Design the operating panel for a bench hardness tester; 400 a year. It carries keypad and display on the frame's sloping nose. Origin: centre of its seat, on the nose's surface; x runs up the slope, y across.

- Seat in the frame: 148.4 x 139.4 mm, 8.5 deep, corner radius 3.2. Its floor is open from x = -62 to 68 and y = ±52. M3 screws come from below at (±50, ±58) and reach 5 mm in.
- Keypad: self-adhesive, 70 x 113, centred at x = -31.5, keys 1.4 high. Its tail, 20 wide, goes through at x = -6.5.
- Display, centred at x = 35: screen 25 x 70, body 40 x 97. The body stands 9 mm above its board, which hangs on 3 mm spacers. M2.5 screws at 55 x 93.
- Tail's adapter board: 24 x 48, corner radius 2, centred at x = -38, M2.5 screws at y = ±21, solder pins 2 mm long facing the panel.

No screws may show in front.

Everything here hangs from one plate, at several depths, so I mill it from 6061 aluminium, back first, and paint it.

The plate is 148 x 139 mm, which leaves 0.2 mm all round in the seat. It fills the seat's 8.5 mm depth, and a rim stands 1.5 mm higher, just above the 1.4 mm keys, so a flat object laid across the panel doesn't press them.

On its spacers the display's body stands 9 - 3 = 6 mm into the panel. Its pocket is 6.1 mm deep and leaves a 2.4 mm web in front. The window, 31 x 76 mm, clears the screen by 3 mm on every side, and a 1.8 mm bevel opens the view from an angle.

A 5 x 26 mm slot passes the tail. The adapter lies in a seat 1 mm deep, with 2.5 mm of relief for its pins.

All threads are blind from the back. The M3 holes are drilled 6.75 mm deep, so 1.75 mm of metal keeps the face closed.

The part in build123d (millimetres):

```python
"""Panel."""

from build123d import *

X = Vector(1, 0, 0)
Z = Vector(0, 0, 1)
CUT = Mode.SUBTRACT
PITCH = {2: 0.4, 2.5: 0.45, 3: 0.5, 4: 0.7, 5: 0.8, 6: 1, 8: 1.25, 10: 1.5, 12: 1.75}


def span(size, middle=0):
    return middle - size / 2, middle + size / 2


def grid(xs, ys, z=0):
    return [Vector(x, y, z) for x in xs for y in ys]


def at(origin, z_dir=Z, x_dir=None):
    """The place of a piece whose own z points along z_dir."""
    return Location(Plane(origin=origin, x_dir=x_dir, z_dir=z_dir))


def on(place, points, z=0):
    """Points of a pattern, raised by z, as they lie when the pattern stands at place."""
    place = place if isinstance(place, Location) else Pos(place)
    return [(place * Pos(Vector(p) + Z * z)).position for p in points]


BOARD_R = 2
BOARD_T = 1.6
PANEL_SIZE = (148, 139)
PANEL_RIM = 5
PANEL_PROUD = 1.5
PANEL_SUNK = 8.5
PANEL_SCREWS = grid((-50, 50), (-58, 58))
PANEL_BEVEL, WINDOW_BEVEL = 1, 1.8
KEYPAD_X = -31.5
TAIL_X = KEYPAD_X + 25
DISPLAY_X, WINDOW, WINDOW_DEPTH = 35, (31, 76), 2.4
DISPLAY_SCREWS = grid((-27.5, 27.5), (-46.5, 46.5))
DISPLAY_ROOM, TAIL_SLOT = (43, 100), (5, 26)
ADAPTER_X, ADAPTER_SIZE, ADAPTER_SCREWS = -38, (24, 48), grid([0], (-21, 21))  # it takes the keypad's tail
ADAPTER_Z, ADAPTER_PLAY, ADAPTER_RELIEF = 1 - PANEL_SUNK, 0.6, (21, 28, 2.5)  # its seat in the panel's back, and the room under its solder pins


def outline(corners, plane=Plane.XY):
    """A sketch through corners (u, v) or (u, v, radius); a negative radius is a chamfer."""
    with BuildSketch(plane) as sketch:
        Polygon(*[c[:2] for c in corners], align=None)
        for u, v, radius in [c for c in corners if len(c) > 2]:
            corner = sketch.vertices().sort_by_distance((u, v, 0))[0]
            fillet(corner, radius) if radius > 0 else chamfer(corner, -radius)
    return sketch.sketch


def slab(xs, ys, zs, radius=0, place=Location(), mode=Mode.ADD):
    """A block or pocket between the given limits, with its upright corners rounded."""
    corners = [(xs[i], ys[j], radius)[:3 if radius else 2] for i, j in ((0, 0), (1, 0), (1, 1), (0, 1))]
    plane = Plane(place).offset(zs[0])
    extrude(outline(corners, plane), zs[1] - zs[0], dir=plane.z_dir, mode=mode)


def pins(places, along, d, length, mode=Mode.ADD):
    with Locations(*[at(p, along) for p in places]):
        Cylinder(d / 2, length, align=(Align.CENTER, Align.CENTER, Align.MIN), mode=mode)


def holes(places, along, d, depth):
    pins(places, along, d, depth, CUT)


def tapped(places, along, d, depth, pitch=None):
    """Blind threads, drilled a pitch and a half deeper."""
    pitch = pitch or PITCH[d]
    holes(places, along, d, depth)
    holes(places, along, d - pitch, depth + 1.5 * pitch)


def up(points, z):
    return [Vector(p) + Z * z for p in points]


with BuildPart() as panel:
    slab(span(PANEL_SIZE[0]), span(PANEL_SIZE[1]), (-PANEL_SUNK, PANEL_PROUD), 3)
    slab(span(PANEL_SIZE[0] - 2 * PANEL_RIM), span(PANEL_SIZE[1] - 2 * PANEL_RIM), (0, PANEL_PROUD), 2, mode=CUT)
    chamfer(panel.edges().group_by(Axis.Z)[-1], PANEL_BEVEL)
    slab(span(DISPLAY_ROOM[0], DISPLAY_X), span(DISPLAY_ROOM[1]), (-PANEL_SUNK, -WINDOW_DEPTH), 3.5, mode=CUT)  # room for the display
    slab(span(WINDOW[0], DISPLAY_X), span(WINDOW[1]), (-WINDOW_DEPTH, 0), 2, mode=CUT)
    field = panel.faces().filter_by(Plane.XY).filter_by_position(Axis.Z, -0.1, 0.1)[0]
    chamfer(field.inner_wires()[0].edges(), WINDOW_BEVEL)
    slab(span(TAIL_SLOT[0], TAIL_X), span(TAIL_SLOT[1]), (-PANEL_SUNK, 0), 2, mode=CUT)  # for the keypad's tail
    tapped(up(PANEL_SCREWS, -PANEL_SUNK), Z, 3, 6)
    tapped(on(X * DISPLAY_X, DISPLAY_SCREWS, -PANEL_SUNK), Z, 2.5, 6.1)
    seat = Pos(ADAPTER_X, 0, ADAPTER_Z)
    slab(*[span(size + ADAPTER_PLAY) for size in ADAPTER_SIZE], (-BOARD_T, 0), BOARD_R, seat, CUT)
    slab(*map(span, ADAPTER_RELIEF[:2]), (0, ADAPTER_RELIEF[2]), 3.5, seat, CUT)
    tapped(on(seat, ADAPTER_SCREWS), Z, 2.5, 5.1)

result = panel.part
```
